A low mobile robot shows its state with green lights behind the four corners of its bumpers. This part covers the front right one and, turned round, the rear left one. Positions are from the robot's centre (x right, y rearward) and the floor (z).

- The bumper's outer face is flat at y = -307, turns 45° twice round the corner (outer radii 37 and 9) and ends flat at x = 227.
- Neighbouring covers stand 3 mm outside that face; finish flush with them.
- The light window spans z 46 to 64 and starts at x = 138 on the front.
- M3 threads in the bumper: front at x 108, z 62; side at y -240, z 48.
- A stop button's round collar, 28 mm across, is centred at x 104, z 39.
- The side cover begins at y = -220.5; the scanner's slot begins at z = 70.
- The single LEDs should blur into a glow.
- Indoors, 5 to 35 °C. 200 a year.

The lens has to spread light, follow a bent corner and keep clear of a stop button. Opal acrylic does the first, and it laser-cuts with a clean edge, where polycarbonate chars. At 200 a year I cut it flat and bend it hot over a form, with no mould to pay for.

A 3 mm sheet fills the step to the neighbouring covers exactly. The band runs from z 40 to 70, so it overlaps the window by 6 mm above and below. It ends at y -221, half a millimetre from the side cover.

At the front it must reach past the screw at x 108, right above the button. So the lower edge slopes up from x 134 to a tip at x 100, which leaves 2 mm to the collar. The tip's corners have a 5 mm radius.

The screw holes are 3.9 mm. Between them lie about 160 mm of acrylic, which grows roughly 0.3 mm more than the steel over 30 °C, and the holes let it.

The model, in CadQuery:

```python
"""Right lens. Front right, about the robot's origin."""

import math
import cadquery as cq

LOOSE = {3: 3.9, 4: 5}  # in covers, which are set by their seams
HALF_W = 230
HALF_L = 310
NOSE_Y, CORNER, NOSE_R, FLANK_R = 221, 50, 40, 12
BUMPER_Z1 = 70
LENS_T, LENS_Z0, LENS_TIP_X, LENS_TIP_Z, LENS_HEEL_X, LENS_TIP_R = 3, 40, 100, 60, 134, 5
LENS_FRONT_SCREW, LENS_SIDE_SCREW = (108, 62), (240, 48)


def plan(half_w, half_l, corner, nose_r, flank_r):
    """The body seen from above: a rectangle with clipped and rounded corners."""
    return (
        cq.Workplane("XY", origin=(0, 0, LENS_Z0))
        .rect(2 * half_w, 2 * half_l)
        .extrude(BUMPER_Z1 - LENS_Z0)
        .edges("|Z")
        .chamfer(corner)
        .edges("|Z and (>Y or <Y)")
        .fillet(nose_r)
        .edges("|Z and (>X or <X)")
        .fillet(flank_r)
    )


def inset(depth):
    """The body's outline, drawn in by depth."""
    return plan(HALF_W - depth, HALF_L - depth, CORNER - depth * (2 - math.sqrt(2)), NOSE_R - depth, FLANK_R - depth)


shape = (
    cq.Workplane("XZ", origin=(0, -NOSE_Y, 0))
    .polyline([
        (LENS_TIP_X, LENS_TIP_Z),
        (LENS_HEEL_X, LENS_Z0),
        (2 * HALF_W, LENS_Z0),
        (2 * HALF_W, BUMPER_Z1),
        (LENS_TIP_X, BUMPER_Z1),
    ])
    .close()
    .extrude(HALF_L)
    .edges("|Y and (not >X)")
    .fillet(LENS_TIP_R)
)

front_hole = (
    cq.Workplane("XZ", origin=(LENS_FRONT_SCREW[0], -HALF_L, LENS_FRONT_SCREW[1]))
    .circle(LOOSE[3] / 2)
    .extrude(-LENS_T)
)
side_hole = (
    cq.Workplane("YZ", origin=(HALF_W, -LENS_SIDE_SCREW[0], LENS_SIDE_SCREW[1]))
    .circle(LOOSE[3] / 2)
    .extrude(-LENS_T)
)

lens = inset(0).cut(inset(LENS_T)).intersect(shape).cut(front_hole).cut(side_hole)

result = lens
```
